A spraying drone hangs its tank and pump from one carrier below the hub. Positions are in mm from the hub's centre, x forward, y left.

1. Six M3 posts hold it from above: (-33, ±80), (-82, ±80), (-191, ±32).
2. The tank hangs below, centred at x = -60 and 90 wide along x. A 20 mm strap goes round tank and carrier at y = -55.
3. The tank's filler, 37.2 over its thread, rises at (-60, 130). A 4.8 mm tie holds its level part, 35 across, at y = 101. Neither tank nor tie may slide off.
4. Pump screws, M3: (-172, ±30), (-126, ±30).
5. A key must reach screws above at (-102, ±12). A 4 mm safety cord is tied at (-21, -13).
6. In a hard landing the tank pulls down with 55 N and the pump with 14 N.
7. Wet, outdoors; 200 yearly.
8. The landing legs pass in front at the carrier's height, from y = ±72 outward. Their bolts reach back to x = -21 at y = ±88.

All the fixings lie in one plane, so a flat plate is enough. I take 2 mm 6061-T6: under a landing shock it bends before it cracks, and it stands the wet once anodised. Laser cutting needs no dedicated tool for the irregular outline.

A 54 mm wide tongue reaches out to the filler and closes round it with a 38 mm hole. The tank therefore cannot slide, even with a loose strap. Two closed slots, 9 x 3.5 mm, trap the tie in the same way.

Over the tank the plate is 92 mm long, so the strap lies close to the tank's sides. Its front corners are cut back to x = -26, 5 mm clear of the legs' bolts. Behind, it narrows to 80 mm for the pump, with a 44 x 34 mm window to save weight. Two 7 mm holes admit the key, and a 4.5 mm hole takes the cord. Tumbling blunts the edges that straps and cord bear on.

CAD program (CadQuery, mm):

```python
"""Payload plate. Its tongue closes round the tank's filler and so keeps the tank from sliding; the neck strap runs through two closed slots."""

import cadquery as cq

M3_HOLE = 3.4
PLATE = 2
TAIL_X = -200
TAIL_W = 80
LANCE_CLAMP_X = 94
SADDLE_PITCH = 24
CLAMP_T = 8
PAYLOAD_POSTS = [(x, side * y) for x, y in ((-33, 80), (-82, 80), (-191, 32)) for side in (1, -1)]
TANK = (90, 186, 116)
TANK_X = -60
NECK_D = 35
NECK_Y = 130
NECK_HOLE = 38
TONGUE_W = 54
STRAP_SLOT = (3.5, 9)
KEY_HOLE = 7
BAND_T = 1
NECK_STRAP_Y = 101
PAYLOAD_W, PAYLOAD_HALF, PAYLOAD_FRONT = TANK[0] + 2 * BAND_T, 88, -26
PUMP_X = -184
PUMP_FEET = ((12, 58), 30)
SADDLE_CAP_X = LANCE_CLAMP_X + CLAMP_T
CORD_D = 4


def pair(x, y):
    return [(x, y), (x, -y)]


PUMP_HOLES = [(PUMP_X + x, side * PUMP_FEET[1]) for x in PUMP_FEET[0] for side in (1, -1)]
CORD_HOLE = (-21, -13)

back, front = TANK_X - PAYLOAD_W / 2, TANK_X + PAYLOAD_W / 2
side = [(front, 68), (PAYLOAD_FRONT, 68), (PAYLOAD_FRONT, PAYLOAD_HALF), (back + 12, PAYLOAD_HALF), (back, PAYLOAD_HALF - 14), (back, TAIL_W / 2), (TAIL_X, TAIL_W / 2)]
tongue_back, tongue_front = TANK_X - TONGUE_W / 2, TANK_X + TONGUE_W / 2

plate = (
    cq.Workplane("XY")
    .polyline([*side[:3], (tongue_front, PAYLOAD_HALF), (tongue_front, NECK_Y)])
    .threePointArc((TANK_X, NECK_Y + TONGUE_W / 2), (tongue_back, NECK_Y))
    .polyline([(tongue_back, PAYLOAD_HALF), *side[3:], *[(x, -y) for x, y in side[::-1]]], includeCurrent=True)
    .close()
    .moveTo(PUMP_X + 35, 0)
    .rect(44, 34)
    .extrude(PLATE)
    .edges("|Z")
    .filter(lambda edge: edge.Center().y < NECK_Y - 1)
    .fillet(2.5)
)
plate = (
    plate.faces(">Z")
    .workplane(origin=(0, 0, 0))
    .pushPoints([(TANK_X, NECK_Y)])
    .hole(NECK_HOLE)
    .pushPoints([(TANK_X + side * (NECK_D + STRAP_SLOT[0]) / 2, NECK_STRAP_Y) for side in (1, -1)])
    .slot2D(STRAP_SLOT[1], STRAP_SLOT[0], 90)
    .cutThruAll()
    .pushPoints(PAYLOAD_POSTS + PUMP_HOLES)
    .hole(M3_HOLE)
    .pushPoints(pair(-SADDLE_CAP_X, SADDLE_PITCH / 2))
    .hole(KEY_HOLE)  # with the tank off, a key passes up through these to the screws above
    .pushPoints([CORD_HOLE])
    .hole(CORD_D + 0.5)
)

result = plate
```
